A pair of these hangs a 50 kg television on two horizontal 25 mm bars, 160 mm apart, at three heights 80 mm apart; each takes 245 N, acting 75 mm in front of the set's back. It must accept M4 to M8 screws 100, 200, 300 or 400 mm apart in height, whose heads and washers stand up to 9.6 mm behind the metal they clamp. A panel's front face lies 13.5 mm in front of the bars' axes, from 15.5 mm below the lower bar's axis downwards, and drops 170 mm for the two lower settings. A safety catch needs an M5 fixing 12 mm behind the upper bar's axis and 22 mm above it, at every setting. 40,000 a year.

A channel with hooks cut into both flanges is one stamping: 2 mm S355, 32 mm wide and 425 mm long, from a progressive die. Five hooks at 80 mm pitch put two on the bars at each height. Their 26 mm throats leave 1 mm of play on the bar.

The web's back is 25 mm in front of the bars' axes, 11.5 mm clear of the panel, so an M8 head and washer fit. Below the last hook the flanges step back to clear the panel by 5.5 mm.

Ten 8.5 mm holes at 25 mm pitch and three slots cover the four screw spacings. The top three hooks each have an M5 hole for the catch.

The spine is 14 mm deep between hooks. The bars' couple is 245 × 102/160 = 156 N, and 156 N × 160 mm on 186 mm³, across a screw hole, gives 134 MPa, against a yield of 355 MPa.

CAD program (CadQuery, mm):

```python
"""TV bracket."""

import cadquery as cq

TUBE = 25
BRACKET_W, BRACKET_T, BRACKET_R = 32, 2, 3
BRACKET_TOP, BRACKET_END = 202, -223
WEB_Y, FINGER_Y = 27, -22  # 11.5 between web and panel takes an M8 cap head and its washer
TAIL_Y, TAIL_RAMP = 19, (4, 12)  # the tail's edge steps toward the web, to pass in front of the panel
HOOK_PITCH, THROAT, SHOULDER, FINGER_TIP = 80, 26, 31, -13
HOOK_Z = [k * HOOK_PITCH for k in (2, 1, 0, -1, -2)]
TOP_R, SHOULDER_R, ROOT_R, TIP_R = 18, 9, 12.5, 1
VESA_D, VESA_PITCH, VESA_TOP, VESA_HOLES = 8.5, 25, 192, 10  # VESA 100 to 400 high, M8; M4 and M6 take the large washers of the set's screw kit
VESA_SLOT, VESA_SLOT_Z = 46, (-71, -131, -191)
SAFETY_M, SAFETY_AT = 5, (-12, 22)  # the right flange's holes are tapped; the key reaches through the left ones


def rounded(corners):
    """A face from corners (u, v, radius)."""
    points = [c[:2] for c in corners]
    face = cq.Sketch().polygon(points + points[:1])
    for u, v, radius in corners:
        if radius:
            face = face.vertices(cq.selectors.NearestToPointSelector((u, v, 0))).fillet(radius).reset()
    return face


def hook_edge():
    """The free edge of a bracket's flange from the top down: y, z, radius."""
    edge, half = [], THROAT / 2
    for z in HOOK_Z:
        if z == HOOK_Z[0]:
            edge += [(FINGER_Y, BRACKET_TOP, TOP_R)]
        else:
            edge += [(half, z + SHOULDER, ROOT_R), (FINGER_Y, z + SHOULDER, SHOULDER_R)]
        edge += [(FINGER_Y, z + FINGER_TIP, TIP_R), (-half, z + FINGER_TIP, TIP_R), (-half, z + TUBE / 2, ROOT_R), (half, z + TUBE / 2, ROOT_R)]
    return edge + [(half, z - TAIL_RAMP[0], TIP_R), (TAIL_Y, z - TAIL_RAMP[1], TIP_R), (TAIL_Y, BRACKET_END, TIP_R)]


def bar(width, depth, radius):
    """A full-length bar from the finger side, its two edges at the web rounded."""
    return (
        cq.Workplane("XY", origin=(0, FINGER_Y, BRACKET_END))
        .box(width, depth, BRACKET_TOP - BRACKET_END, centered=(True, False, False))
        .edges("|Z and >Y")
        .fillet(radius)
    )


channel = bar(BRACKET_W, WEB_Y - FINGER_Y, BRACKET_R + BRACKET_T).cut(
    bar(BRACKET_W - 2 * BRACKET_T, WEB_Y - FINGER_Y - BRACKET_T, BRACKET_R)
)

profile = (
    cq.Workplane("YZ")
    .placeSketch(rounded([(WEB_Y, BRACKET_TOP, 0), *hook_edge(), (WEB_Y, BRACKET_END, 0)]))
    .extrude(BRACKET_W, both=True)
)

safety_holes = (
    cq.Workplane("YZ")
    .pushPoints([(SAFETY_AT[0], SAFETY_AT[1] + z) for z in HOOK_Z[:3]])
    .circle(SAFETY_M / 2)
    .extrude(BRACKET_W, both=True)
)

vesa_holes = (
    cq.Workplane("XZ")
    .pushPoints([(0, VESA_TOP - k * VESA_PITCH) for k in range(VESA_HOLES)])
    .circle(VESA_D / 2)
    .extrude(-WEB_Y)
)

vesa_slots = (
    cq.Workplane("XZ")
    .pushPoints([(0, z) for z in VESA_SLOT_Z])
    .slot2D(VESA_SLOT, VESA_D, 90)
    .extrude(-WEB_Y)
)

result = channel.intersect(profile).cut(safety_holes).cut(vesa_holes).cut(vesa_slots)
```
